Please do the plate that hangs the layer gripper on the robot. Above it stands a rotary joint, bolted to the flange. Its foot is level with the undersides of two 80 mm square aluminium beams, so your top face is one plane.

From the joint's axis: six M10 screws come up through you and the joint on a 160 mm circle, at 30°, 90° and so on, and two 10 mm dowels sit on the same circle at 0° and 180°. A 27 mm cable plug and an 18 mm hose coupling point down at 25 mm either side, along 90°. The beams run along 0°, centred 170 mm to each side, with bolt holes for M10 at ±80 and ±210 mm.

In a hard swing one beam presses on you with 6 kN. Weight comes off the payload. Stay 50 mm or less in depth. 300 a year.

The beams rest on this plate and it hangs on six screws, so it works in bending between the screw circle and the beams. If the two outermost screws carried nothing, 6 kN would act on a 130 mm lever across the 182 mm of sound width between the windows: 780,000 / (182 × 20²/6) = 64 MPa. That is easy for 6061-T6 at 20 mm, and 20 mm also gives the eight M10 threads full depth, so no nuts are needed below.

The plate is 480 × 420 mm, enough to lie under both beams and reach their outer bolts. A 110 mm hole lets the plug and the hose through. Two 70 × 230 mm windows take out metal beside the joint where little force runs. It then weighs under 9 kg; in steel it would be 25.

The outline is laser-cut and its edges are broken on the router. A jig drills the screw holes, reams the dowel holes 12 mm deep and taps the rest, before painting.

The model, in CadQuery:

```python
"""Adapter plate."""

import math
import cadquery as cq

LEAD_IN = 0.8
JOINT_CIRCLE = 160
ADAPTER = (480, 420, 20)
width, height, thick = ADAPTER
corner = 25

# Plate with its centre bore and two windows
windows = (
    cq.Workplane("XY")
    .pushPoints([(175, 0), (-175, 0)])
    .rect(70, 230)
    .extrude(thick)
    .edges("|Z")
    .fillet(25)
)
part = (
    cq.Workplane("XY")
    .rect(width, height)
    .extrude(thick)
    .edges("|Z")
    .fillet(corner)
    .cut(windows)
    .faces(">Z")
    .workplane(origin=(0, 0, thick))
    .hole(110)
)

# Clearance holes for the M10 joint bolts
part = (
    part.faces(">Z")
    .workplane(origin=(0, 0, thick))
    .polarArray(JOINT_CIRCLE / 2, 30, 360, 6)
    .hole(11)
)

# M10 adapter bolts, tapped through
for spacing in (160, 420):
    part = (
        part.faces(">Z")
        .workplane(origin=(0, 0, thick))
        .rarray(spacing, 340, 2, 2)
        .hole(10)
    )

# Reamed dowel holes: lead-in, reamed bore, then the end of the pilot drill
r, depth = 10 / 2, 12
pilot_r, deep = (10 - 0.3) / 2, depth + 0.5
point = math.tan(math.radians(31))
dowel = (
    cq.Workplane("XZ")
    .polyline([
        (0, 0),
        (r + LEAD_IN, 0),
        (r, -LEAD_IN),
        (r, -depth),
        (pilot_r, -depth),
        (pilot_r, -deep),
        (0, -deep - point * pilot_r),
    ])
    .close()
    .revolve(360, (0, 0), (0, 1))
)
for x in (JOINT_CIRCLE / 2, -JOINT_CIRCLE / 2):
    part = part.cut(dowel.translate((x, 0, thick)))

result = part
```
